At each corner of a driverless factory vehicle, an emergency stop button needs a yellow surround that holds it partly sunk in a 3 mm steel panel. The panel's opening is 52.5 × 36.5 mm with 5 mm corners. The bought switch fits a 16 mm hole with a key notch 1.7 mm wide and 1.8 deep, and is held by a nut from behind. Its 30 mm red head rises 27 mm from its seat and travels 4 mm when struck. It should stand no more than 20 mm out of the panel, yet fingers must be able to grip and twist the latched head. Allow for a 200 N slap. Yearly need: 2,400.

Sinking the switch 11 mm leaves its head 16 mm proud of the panel, and 12 mm when latched. The hollow is 48 × 32 mm at its mouth. Beside the 30 mm head that leaves 9 mm at each end for fingertips, while the long walls stay about 1 mm from it, so that the cup fits the panel's opening.

This is a thin-walled box with a rim, needed by the thousand, so it is injection moulded. Polycarbonate is tough enough for slaps and knocks, and the yellow goes right through. Walls are 2 mm and the floor under the switch is 3 mm. The sides have 1° of draft to leave the mould.

A 58 × 42 mm flange overlaps the opening by 2.75 mm all round. A slap presses it against the steel, so the adhesive only has to keep the cup in place. The 16.2 mm hole has the key notch, which stops the switch from turning when the head is twisted.

The model, in CadQuery:

```python
"""Stop cup."""

import cadquery as cq

PANEL_T = 3
CUP_FLANGE, CUP_BODY, CUP_DEPTH, CUP_WALL = (58, 42), (52, 36), 11, 2
STOP_D = 16
ISOLATOR_D = 22
NOTCHES = {STOP_D: (1.7, 1.8), ISOLATOR_D: (3.2, 2.1)}  # IEC 60947-5-1, against turning: wide, deep


def keyway(bore, width, depth):
    length = bore / 2 + depth
    return cq.Workplane("XY").center(length / 2, 0).rect(length, width)


def cup_form(wall):
    """The outside of the stop button's cup, or with a wall its hollow; z = 0 is the panel's face."""
    profile = (
        cq.Sketch()
        .rect(CUP_BODY[0] - 2 * wall, CUP_BODY[1] - 2 * wall)
        .vertices()
        .fillet(5 - wall)
    )
    return (
        cq.Workplane("XY", origin=(0, 0, CUP_WALL if wall else 0))
        .placeSketch(profile)
        .extrude(-CUP_DEPTH - (CUP_WALL if wall else PANEL_T), taper=1)
        .faces("<Z")
        .edges()
        .fillet(2.5 - wall)
    )


cup = (
    cq.Workplane("XY")
    .rect(*CUP_FLANGE)
    .extrude(CUP_WALL)
    .edges("|Z")
    .fillet(4)
    .union(cup_form(0))
    .cut(cup_form(CUP_WALL))
    .moveTo(0, 0)
    .circle(STOP_D / 2 + 0.1)
    .cutThruAll()
    .cut(keyway(STOP_D, *NOTCHES[STOP_D]).extrude(-2 * CUP_DEPTH))
)

result = cup
```
